On the outboard side of a duct robot's 90.2 mm toothed wheel, a guide must hold the track belt in, and come off quickly when the belt is changed. The wheel's face has four M2.5 threads at radius 41, 90° apart. Their cap screws, with 4.5 mm heads, also hold a cover disc 79.2 in diameter that lies inside the guide on the same face; the disc offers the heads ledges 1.5 high. The belt's carcass ends 1.7 above the wheel's surface and the floor is 50.8 from the axis. Skid turns push the belt outward with up to 50 N, in dust and damp. Make 120 a year.

One set of four screws has to clamp two pieces, so the heads must straddle the joint between them. The ring gets four notches, 5.2 wide, with a floor 1.5 thick: the same height as the disc's ledges, so each head bears on both.

A clearance hole at radius 41 would reach in to 39.55 and break through the 39.65 bore. So it is made as a slot open to the inside. The notches run straight out through the rim, which lets a cutter pass in one stroke.

The ring is turned from 6061 tube, 3 thick and 95.2 outside. That covers the belt's carcass by 0.8 and clears the floor by 3.2. Its inner face leans away by 0.5 toward the rim to lead the belt in.

The part in FreeCAD (millimetres):

```python
"""Outer flange."""

import math
import FreeCAD as App
import Part
from FreeCAD import Vector

CLEAR = {2.5: 2.9, 3: 3.4, 4: 4.5}
COUNTERBORE = {2.5: 5.2, 3: 6, 4: 7.6}
SLIP = 0.05
BELT_PITCH = 9.525
BELT_CORD = 0.38
WHEEL_TEETH = 30
WHEEL_PITCH_R = WHEEL_TEETH * BELT_PITCH / (2 * math.pi)
WHEEL_R = WHEEL_PITCH_R - BELT_CORD
FLANGE_FLARE = 0.5
FLANGE_R = 47.6
OUTER_FLANGE_T = 3
RIM_SCREW_R = 41
RIM_SCREW_ANGLE = 51
RIM_SCREW_SEAT = 1.5
DISC_R = 39.6


def broken(corners):
    """The outline through corners (r, z); a third figure chamfers that corner."""
    points = []
    for k, (r, z, *edge) in enumerate(corners):
        for other in (corners[k - 1], corners[(k + 1) % len(corners)]) if edge else ():
            share = edge[0] / math.hypot(other[0] - r, other[1] - z)
            points.append((r + (other[0] - r) * share, z + (other[1] - z) * share))
        points += [] if edge else [(r, z)]
    return points


def half_section(corners):
    points = [Vector(r, 0, z) for r, z in broken(corners)]
    return Part.Face(Part.makePolygon(points + points[:1]))


OUTER_FLANGE_PROFILE = [(DISC_R + SLIP, 0), (WHEEL_R, 0), (FLANGE_R, FLANGE_FLARE), (FLANGE_R, OUTER_FLANGE_T, 0.8), (DISC_R + SLIP, OUTER_FLANGE_T, 0.3)]


def at_rim_screws(shape):
    return [shape.rotated(Vector(0, 0, 0), Vector(0, 0, 1), RIM_SCREW_ANGLE + 90 * k) for k in range(4)]


def flange_notches():
    """The rim screws' heads lie in radial notches."""
    width = COUNTERBORE[2.5]
    notch = Part.makeBox(FLANGE_R - DISC_R + width, width, OUTER_FLANGE_T,
                         Vector(DISC_R - width / 2, -width / 2, RIM_SCREW_SEAT))
    return at_rim_screws(notch)


def flange_slots():
    r = CLEAR[2.5] / 2
    inner = 2 * DISC_R - RIM_SCREW_R
    end = Part.Arc(Vector(RIM_SCREW_R, -r, 0), Vector(RIM_SCREW_R + r, 0, 0), Vector(RIM_SCREW_R, r, 0)).toShape()
    sides = Part.makePolygon([Vector(RIM_SCREW_R, r, 0), Vector(inner, r, 0),
                              Vector(inner, -r, 0), Vector(RIM_SCREW_R, -r, 0)])
    slot = Part.Face(Part.Wire([end] + sides.Edges)).extrude(Vector(0, 0, OUTER_FLANGE_T))
    return at_rim_screws(slot)


flange = half_section(OUTER_FLANGE_PROFILE).revolve(Vector(0, 0, 0), Vector(0, 0, 1), 360)
for notch in flange_notches():
    flange = flange.cut(notch)
for slot in flange_slots():
    flange = flange.cut(slot)

result = flange.removeSplitter()
Part.show(result)
```
